The damper in our prosthetic knee needs a piston. It slides in a hard-anodised aluminium bore of 22 mm and sits on a 10 mm rod, fixed by a hardened cross pin 4 mm in diameter and 20 mm long, which retaining compound holds in place.

Use the pin's centre as datum. At the bottom of the stroke, the end plug's face is 9.9 mm below it, and two 3.5 mm oil ports in the wall are centred 6.9 mm below. At the top, the other plug's face is 4.6 mm above, with two 3 mm ports centred 3.6 mm above. No port may be shut off by the piston.

Pressure reaches 150 bar across it, either way, which makes 4.5 kN. Leakage past it would soften the knee, so allow for an 18 x 2 O-ring. It runs in oil, millions of strokes. 150 a year.

Bronze runs well on an anodised bore, and the piston is round apart from its pin hole, so it is turned from hard-drawn phosphor bronze. The outside is 21.95 mm, a 0.05 mm running clearance.

The ports settle the length. The piston reaches 8.9 mm below the pin. Above it, the full width ends in a shoulder at 3.1 mm and a 20 mm boss at 4.1 mm, 13 mm in all, which clears both plugs. At the top, a 1.5 mm gap from the shoulder to the plug keeps half of each port open. At the bottom the piston would cover the ports, so its last 2 mm are reduced to a 20 mm nose, and oil reaches the ports round it.

The O-ring's groove is 2.6 mm wide and 18.8 mm across at its root. That leaves 1.6 mm for the 2 mm cord, a squeeze of 20%. At the bottom of the stroke, though, the groove's lower edge is 5.4 mm below the pin and the ports' upper edge 6.9 - 1.75 = 5.15 mm, so the ring reaches 0.25 mm over the ports, where pressure from above can nick it. The groove can't move up, as only 0.8 mm of bronze parts it from the pin's hole. So the cylinder's designer is asked to move the lower ports down 0.4 mm, to 7.3 mm below the pin, and the valve openings behind them too. That puts the ports' upper edge at 7.3 - 1.75 = 5.55 mm, 0.15 mm clear of the groove.

The O-ring seals only the outside. The 10 mm bore is a sliding fit on the rod, with up to 0.024 mm of play at H7/h6, and would leak. So retaining compound fills that joint over its whole length when the piston is pinned.

The pin bears on 5 mm of bronze each side: 4,524 / (2 x 5 x 4) = 113 MPa. But a flat top leaves only 12 - 8.9 - 2 = 1.1 mm of bronze above its hole, and pressure from above hangs the piston on that: 4,524 / (4 x 1.1 x 5) = 206 MPa in shear. Phosphor bronze bar that yields at about 160 MPa in tension does so at 0.58 x 160 = 93 MPa in shear. So the top carries a 20 mm boss 1 mm high, which brings the wall to 2.1 mm and the stress to 4,524 / (4 x 2.1 x 5) = 108 MPa; the boss stays 0.5 mm off the plug, and oil passes round it as it does round the nose. As 108 MPa is still too much for that bar, the piston is turned from hard-drawn phosphor bronze with a yield of at least 300 MPa, which is 0.58 x 300 = 174 MPa in shear. The pin's ends stay inside the piston's outline, clear of the bore.

The part in CadQuery (millimetres):

```python
"""Knee piston. z = 0 is its lower end; the pin's centre, the brief's datum, is at z = 8.9.
Hard-drawn phosphor bronze with a yield of at least 300 MPa."""

import cadquery as cq


def groove(r, root, z, width):
    """The corners of a groove, for an outline that passes it going up."""
    return [(r, z - width / 2), (root, z - width / 2), (root, z + width / 2), (r, z + width / 2)]


RUN = 0.05  # running clearance, off the shaft
LEAD = 0.5  # lead-in chamfers
KNEE_BORE = 22
KNEE_ROD_D = 10  # retaining compound seals the piston's bore on the rod
PLUG_R = (KNEE_BORE - RUN) / 2
KNEE_PISTON_L = 12  # up to the shoulder round the boss
PISTON_SEAL = 4.8
PISTON_PIN = 8.9
PISTON_PIN_D = 4
PISTON_NOSE_R, PISTON_NOSE_L = 10, 2  # leaves the low ports open at the end of the stroke
PISTON_BOSS_R, PISTON_BOSS_H = 10, 1  # strengthens the wall above the pin's hole; oil reaches the top ports round it
KNEE_PISTON = [(KNEE_ROD_D / 2, 0), (PISTON_NOSE_R, 0), (PISTON_NOSE_R, PISTON_NOSE_L), (PLUG_R, PISTON_NOSE_L + LEAD),
               *groove(PLUG_R, 9.4, PISTON_SEAL, 2.6), (PLUG_R, KNEE_PISTON_L - LEAD), (PLUG_R - LEAD, KNEE_PISTON_L),
               (PISTON_BOSS_R, KNEE_PISTON_L), (PISTON_BOSS_R, KNEE_PISTON_L + PISTON_BOSS_H),
               (KNEE_ROD_D / 2, KNEE_PISTON_L + PISTON_BOSS_H)]

pin_hole = cq.Workplane("YZ", origin=(0, 0, PISTON_PIN)).circle(PISTON_PIN_D / 2).extrude(KNEE_BORE / 2, both=True)

result = (
    cq.Workplane("XZ")
    .polyline(KNEE_PISTON)
    .close()
    .revolve(360, (0, 0), (0, 1))
    .cut(pin_hole)
)
```
